The rear wheel of a robot's track sits on an axle that can be shifted to tension the track, and is then clamped to the hull's 6 mm steel side. We need the piece between that wall and the 32 mm shoulder of the 16 mm axle. From the axle's normal place, the slot in the wall reaches 49.5 mm forward and 46.5 mm back and is 24.4 mm high; the axle moves 30 mm forward and 12 mm back. Counting outward from the wall, a spanner needs the axle's flats free from 26 to 39 mm, and the wheel begins at 40 mm. At worst the track pulls the axle with 3.5 kN, 86 mm out. A tension screw inside the hull, its line 16 mm inward of the wall's outer face, keeps the axle from sliding along the slot under this pull; the clamping has to keep it from tipping. Mud and water are constant; 120 a year.

An overhung pull wants a wide foot. I use a plain disc 110 mm across. The track pulls 86 mm outside the wall's face and the tension screw holds against it 16 mm inside, so the arm is 102 mm. To tip the disc over its rim, 3.5 kN at 102 mm must overcome the clamp force at 55 mm, so 6.5 kN of clamping is the least that holds, well within a 16 mm thread's reach.

The same width covers the whole slot while the axle stands between about 8 mm forward and 5 mm back of its normal place, which keeps most stones out in service. At the far ends of the travel part of the slot shows.

It is 25 mm thick, so the axle's shoulder ends 1 mm short of the spanner's flats. The bore is 16.1 mm, a sliding fit. Turned 6061 is light at this bulk, and needs no casting pattern at 120 a year. Powder coat parts it from the steel wall, and all edges are chamfered.

The part in CadQuery (millimetres):

```python
"""Idler carrier. Covers the slot in the tub's side, which is z = 0."""

import cadquery as cq

HOUSING_T = 25
CARRIER_D = 110

result = (
    cq.Workplane("XY")
    .circle(CARRIER_D / 2)
    .circle(16.1 / 2)
    .extrude(HOUSING_T)
    .faces("<Z")
    .edges()
    .chamfer(0.5)
    .faces(">Z")
    .edges(cq.selectors.RadiusNthSelector(-1))
    .chamfer(1.5)
    .faces(">Z")
    .edges(cq.selectors.RadiusNthSelector(0))
    .chamfer(0.5)
)
```
